A small quadcopter's arms fold by hand. This spring clicks into the arm's hinge root and holds the arm open or folded.

- The root is a cylinder of radius 7.7 mm on front arms and 6.9 mm on rear arms, 5.5 mm high. One spring must suit both.
- The root has two 90° V notches, 1.05 mm deep with a 1 mm flat bottom. Each lies 1.5° past the arm's stop.
- The spring's flat face stands 2.1 mm from the root. Posts bear behind its two ends, with 18.4 mm clear between them and 20.6 mm between their end walls.
- Two ribs stand in front of the face, from 6.0 to 7.8 mm either side of the middle.
- Hold against 14 mN m from the rotor; let go below 270 mN m.
- 400,000 a year.

The spring must be stiff within 20.6 mm of length and 5.5 mm of height, so I use spring-hard 301 strip, 0.3 × 5 mm. It is sheared and formed on a multi-slide to a span of 20.2 mm, with no trimming along the edges.

The nose stands 3.4 mm out from the face. Across the 2.1 mm gap, the plain root therefore pushes it back 1.3 mm. At about 13 N/mm that is 17 N, and 17 × 18.4 / 4 over a section modulus of 0.075 mm³ gives about 1,040 MPa. That is why the strip must be spring-hard; its life is to be tested.

In the notch some 0.6 mm of bend remains. Because the notch lies past the stop, this keeps pressing the arm onto it. The nose's flanks stand 40° from the pressing direction, and its 1.5 mm outer radius rides on one side of the notch without touching the bottom. I estimate release at 115 to 125 mN m.

The ends stay flat and free, so they can tilt and slide on the posts.

The part in FreeCAD (millimetres):

```python
"""Detent leaf. Its face lies on x = 0 and its nose points to +x, into a notch of the arm's root; the arm's upper shell closes the notch from above and keeps it down.
It is drawn free, with its nose as far into the root as the arm bends it."""

import math
import FreeCAD as App
import Part
from FreeCAD import Vector

LEAF_HALF = 10.1
LEAF_T = 0.3
LEAF_H = 5.0
LEAF_GAP = 2.1
LEAF_BEND_R = 1.2
LEAF_PRELOAD, LEAF_BITE, LEAF_FLANK = 0.6, 0.7, 40


def tan(degrees):
    return math.tan(math.radians(degrees))


def outline(points):
    """A closed wire through the corners (x, y, radius)."""
    at = [Vector(p[0], p[1], 0) for p in points]
    corners = []
    for k, p in enumerate(at):
        if len(points[k]) < 3:
            corners.append([p])
            continue
        come, go = (p - at[k - 1]).normalize(), (at[(k + 1) % len(at)] - p).normalize()
        turn = come.getAngle(go)
        r = points[k][2]
        reach = r * math.tan(turn / 2)
        middle = p + (go - come).normalize() * (r * (1 / math.cos(turn / 2) - 1))
        corners.append([p - come * reach, middle, p + go * reach])
    edges = []
    for this, following in zip(corners, corners[1:] + corners[:1]):
        if len(this) == 3:
            edges.append(Part.Arc(*this).toShape())
        edges.append(Part.LineSegment(this[-1], following[0]).toShape())
    return Part.Wire(edges)


def leaf_apex():
    """Where the outer faces of the nose's two flanks would meet."""
    return LEAF_GAP + LEAF_PRELOAD + LEAF_BITE + (LEAF_BEND_R + LEAF_T) * (1 / math.sin(math.radians(LEAF_FLANK)) - 1)


apex, inner, outer = leaf_apex(), LEAF_BEND_R, LEAF_BEND_R + LEAF_T
hollow = apex - LEAF_T / math.sin(math.radians(LEAF_FLANK))
foot, back = apex * tan(LEAF_FLANK), (hollow + LEAF_T) * tan(LEAF_FLANK)
plan = [(0, -LEAF_HALF), (0, -foot, inner), (apex, 0, outer), (0, foot, inner), (0, LEAF_HALF), (-LEAF_T, LEAF_HALF), (-LEAF_T, back, outer),
        (hollow, 0, inner), (-LEAF_T, -back, outer), (-LEAF_T, -LEAF_HALF)]
leaf = Part.Face(outline(plan)).extrude(Vector(0, 0, LEAF_H))

result = leaf
Part.show(result)
```
